A lift's deck rests on two rollers that travel as the lift rises. Under each side of the deck, a track must guide one roller and also keep the deck from lifting off it.

Datum: the deck's underside is z = 0; x runs along the deck.
- Roller: steel, 36 mm tread, 19 wide, with a 42 mm flange on the outer side. Its axis is at z = -26 and travels from x = 124 to 294.
- Deck: 8 mm aluminium. M6 countersunk screws come down through it and reach 12 mm below.
- Folded, an arm passes beneath: stay above z = -60.
- Load: 200 N from the roller, up or down.
- It runs without grease, in cardboard dust.

Two go into each lift, 100 a year.

Holding the roller both ways calls for a closed slot. It is 36.2 mm high, 0.2 more than the tread, so the roller turns freely and the deck hardly rattles. Its length gives the roller 3 mm beyond each end of its travel.

The track is milled from C45, because a dry steel roller in dust would soon mark aluminium. It is 12 mm thick, well within the 19 mm tread, and blackened.

Above the slot 8 mm of steel is left. Even if the deck gave no support, 200 N in the middle of 212 mm would make 10.6 N m on 128 mm³, or 83 MPa. Below the slot there are 9.8 mm, for the roller's downward load when the deck tries to lift.

That makes the track 54 mm high, inside the 60 allowed. The lower corners are rounded by 20 mm. Both ends are solid for about 23 mm and take one M6 thread each, 14 deep, so the screws stay clear of the slot.

CAD program (CadQuery, mm):

```python
"""Roller track."""

import math
import cadquery as cq

PITCH = {3: 0.5, 4: 0.7, 5: 0.8, 6: 1, 8: 1.25, 10: 1.5, 12: 1.75}  # ISO 261 coarse
TAP_DRILL = {3: 2.5, 4: 3.3, 5: 4.2, 6: 5, 8: 6.8, 10: 8.5, 12: 10.2}
ARM_L = 600
ANGLE_RANGE = (8, 45)
PIVOT_X = -300


def span(angle):
    return ARM_L * math.cos(math.radians(angle))


DECK_LIFT = 26
ROLLER_D = 36
ROLLER_PLAY = 0.2
TRACK_X0, TRACK_X1, TRACK_T, TRACK_H, TRACK_OVERRUN, TRACK_SCREW_IN = 80, 338, 12, 54, 3, 11


def tapped(body, places, d, deep):
    """Blind threads: the core is drilled three pitches deeper."""
    return (
        body.faces(">Z").workplane(origin=(0, 0, 0))
        .pushPoints(places).hole(d, deep)
        .pushPoints(places).hole(TAP_DRILL[d], deep + 3 * PITCH[d])
    )


TRACK_SCREW_X = (TRACK_X0 + TRACK_SCREW_IN, TRACK_X1 - TRACK_SCREW_IN)

near, far = (PIVOT_X + span(angle) for angle in reversed(ANGLE_RANGE))
slot = (
    cq.Workplane("XZ")
    .center((near + far) / 2, -DECK_LIFT - ROLLER_PLAY / 2)
    .slot2D(far - near + 2 * TRACK_OVERRUN + ROLLER_D + ROLLER_PLAY, ROLLER_D + ROLLER_PLAY)
    .extrude(TRACK_T, both=True)
)
track = (
    cq.Workplane("XY", origin=(TRACK_X0, 0, -TRACK_H))
    .box(TRACK_X1 - TRACK_X0, TRACK_T, TRACK_H, centered=(False, True, False))
    .edges("|Y").edges("<Z").fillet(20)
    .cut(slot)
)
track = tapped(track, [(x, 0) for x in TRACK_SCREW_X], 6, 14)

result = track
```
